- Handle and rod of a toy hand pump, worked by children of eight and up.
- Datum: cylinder axis, floor at z = 0, plunger fully down. The stroke is 81.5 mm upward.
- Piston: 16.6 mm across. The rod's end sits at z = 39.2 and is joined up to z = 47, in slots cut to suit its section.
- Cylinder: bore 16.8 mm at the bottom, 17.5 mm near the top, which is at z = 128.5.
- A guide on top, up to z = 130, gets an opening to suit the rod.
- Push: up to 103 N plus ring friction. With the plunger fully up, 20 N sideways on the handle.
- Fingers need room above the guide when it's down.
- Wet hands. 30,000 a year.

The sideways push decides the rod. Fully up, the handle's middle stands 104.5 mm above the guide, so 20 N bends the rod with 2,090 N mm. A solid round rod strong enough would be thick, slow to cool and prone to sinks. A cross, 16.4 mm over arms 2.5 mm thick, has a section modulus of about 112 mm³ and bears 19 MPa, well within ABS.

The cross keeps its whole section down into the piston, so there is no weak neck at the joint.

The knob is an oval, 40 by 28 mm and 22 mm high. It starts at z = 142, 12 mm above the guide, which leaves room for fingers. Solid, it would sink as it cools, so it is five ribs, 2.8 mm thick, on a middle web. The ribs also give wet hands a hold.

Rod and knob are one injection moulding, parted along the web and drafted both ways from it.

The part in CadQuery (millimetres):

```python
"""Plunger. Cruciform rod and ribbed oval knob, drafted both ways from the XZ plane. The rod keeps its whole section into the piston: 20 N across the raised knob gives 19 MPa."""

import cadquery as cq

LEAD_IN = 0.4
PISTON_Z = 32
ROD_SEAT = 7.2
ROD_Z = PISTON_Z + ROD_SEAT
ROD_W, ROD_ARM = 16.4, 2.5
KNOB_Z, KNOB_L, KNOB_W, KNOB_RIBS, KNOB_RIB_T, KNOB_GAP = 142, 40, 28, 5, 2.8, 2
KNOB_OUTLINE = ((0, 0.62), (0.12, 0.82), (0.3, 0.96), (0.5, 1), (0.7, 0.95), (0.88, 0.78), (1, 0.5))


def turned(*points):
    """Half a section, as (radius, z) corners, to revolve about Z."""
    return cq.Workplane("XZ").polyline(points).close()


KNOB_H = KNOB_RIBS * KNOB_RIB_T + (KNOB_RIBS - 1) * KNOB_GAP

rod_plane = cq.Workplane("XY", origin=(0, 0, ROD_Z))
rod_length = KNOB_Z + 2 - ROD_Z
drafted_arms = (
    cq.Workplane("XY", origin=(0, 0, ROD_Z))
    .polyline([
        (ROD_ARM / 2 + 0.1, 0), (ROD_ARM / 2 - 0.05, ROD_W / 2 + 0.5), (0.05 - ROD_ARM / 2, ROD_W / 2 + 0.5), (-ROD_ARM / 2 - 0.1, 0),
        (0.05 - ROD_ARM / 2, -ROD_W / 2 - 0.5), (ROD_ARM / 2 - 0.05, -ROD_W / 2 - 0.5),
    ])
    .close()
    .extrude(rod_length)
)
envelope = turned(
    (0, ROD_Z), (ROD_W / 2 - LEAD_IN, ROD_Z + 0.08), (ROD_W / 2, ROD_Z + LEAD_IN), (ROD_W / 2, KNOB_Z + 2), (0, KNOB_Z + 2)
).revolve(360, (0, 0, 0), (0, 1, 0))
rod_blank = rod_plane.rect(ROD_W + 1, ROD_ARM).extrude(rod_length).union(drafted_arms).intersect(envelope)

sections = [
    cq.Workplane("XY", origin=(0, 0, KNOB_Z + rise * KNOB_H)).ellipse(size * KNOB_L / 2, size * KNOB_W / 2).val()
    for rise, size in KNOB_OUTLINE
]
knob = cq.Workplane(obj=cq.Solid.makeLoft(sections))

reach, web = KNOB_W / 2 + 1, ROD_ARM / 2
gaps = cq.Workplane("YZ")
for side in (-1, 1):
    for k in range(1, KNOB_RIBS):
        z = KNOB_Z + k * (KNOB_RIB_T + KNOB_GAP) - KNOB_GAP / 2
        gaps = gaps.polyline([
            (side * web, z - KNOB_GAP * 0.4), (side * reach, z - KNOB_GAP * 0.55),
            (side * reach, z + KNOB_GAP * 0.55), (side * web, z + KNOB_GAP * 0.4),
        ]).close()
gaps = gaps.extrude(KNOB_L, both=True)
top = (
    cq.Workplane("YZ")
    .polyline([
        (-reach, KNOB_Z + KNOB_H - 0.6), (0, KNOB_Z + KNOB_H - 0.1), (reach, KNOB_Z + KNOB_H - 0.6),
        (reach, KNOB_Z + KNOB_H + 1), (-reach, KNOB_Z + KNOB_H + 1),
    ])
    .close()
    .extrude(KNOB_L, both=True)
)
bottom = (
    cq.Workplane("YZ")
    .polyline([(-reach, KNOB_Z - 1), (reach, KNOB_Z - 1), (reach, KNOB_Z + 0.4), (0, KNOB_Z + 0.1), (-reach, KNOB_Z + 0.4)])
    .close()
    .extrude(KNOB_L, both=True)
)

result = knob.cut(gaps).cut(top).cut(bottom).union(rod_blank)
```
